- Job: hang a cross bar under a beam in a robot's sack gripper.
- Beam: slotted aluminium profile, 80 mm high, with slots in its side 20 and 60 mm above its underside.
- Cross bar: 40 mm slotted profile, at right angles to the beam, its top touching the beam's underside and running out past its side. Its top slot is on its centre line.
- Both profiles take M8 slot nuts.
- Load: the bar pulls down with 800 N at each corner on a normal lift and 950 N at worst; 4,800 lifts a day.
- It may not rise above the beam's top.
- Dust, rain and knocks.
- 1,200 a year.

An angle in the corner between beam and bar does the job, and 1,200 a year suits laser-cut and bent S235. The leg lies against the beam with two screws, 20 and 60 mm up, one in each slot. The foot lies on the bar with one screw.

That screw stands 36 mm out from the beam, which leaves room for its head beside the bend. The pull then bends the leg with 800 N × 33.5 mm = 27 N m. At 50 mm wide and 5 mm thick, the steel sees about 130 MPa, and 153 at worst. At 4 mm it would be 200, too near the yield of 235 for a load that repeats all day.

The leg is 78 mm high, 2 mm short of the beam's top, and the foot is 56 mm long. The lower leg hole begins only 5.5 mm from the bend, so the holes are drilled after bending and stay round.

CAD program (CadQuery, mm):

```python
"""Gusset."""

import cadquery as cq

SECTION = 40
SHEET, BEND_R = 5, 5
GUSSET = (50, 56, 78)
CLEARANCE = {3: 3.4, 4: 4.5, 5: 5.5, 6: 6.6, 8: 9, 10: 11, 12: 13.5, 16: 17.5}

HEEL = BEND_R + SHEET


def make_angle(width, foot, leg):
    """A bent sheet: the foot lies along Y, the leg stands up along Z."""
    return (
        cq.Workplane("YZ")
        .moveTo(foot, 0)
        .lineTo(HEEL, 0)
        .tangentArcPoint((0, HEEL), relative=False)
        .lineTo(0, leg)
        .lineTo(SHEET, leg)
        .lineTo(SHEET, HEEL)
        .tangentArcPoint((HEEL, SHEET), relative=False)
        .lineTo(foot, SHEET)
        .close()
        .extrude(width / 2, both=True)
    )


GUSSET_FOOT_SCREW = (0, 36)
GUSSET_LEG_SCREWS = [(0, z) for z in (SECTION / 2, 1.5 * SECTION)]

foot_hole = cq.Workplane("XY").pushPoints([GUSSET_FOOT_SCREW]).circle(CLEARANCE[8] / 2).extrude(SHEET)
leg_holes = cq.Workplane("XZ").pushPoints(GUSSET_LEG_SCREWS).circle(CLEARANCE[8] / 2).extrude(-SHEET)

result = (
    make_angle(*GUSSET)
    .edges("(|Z and >Y) or (|Y and >Z)")
    .fillet(5)
    .cut(foot_hole)
    .cut(leg_holes)
)
```
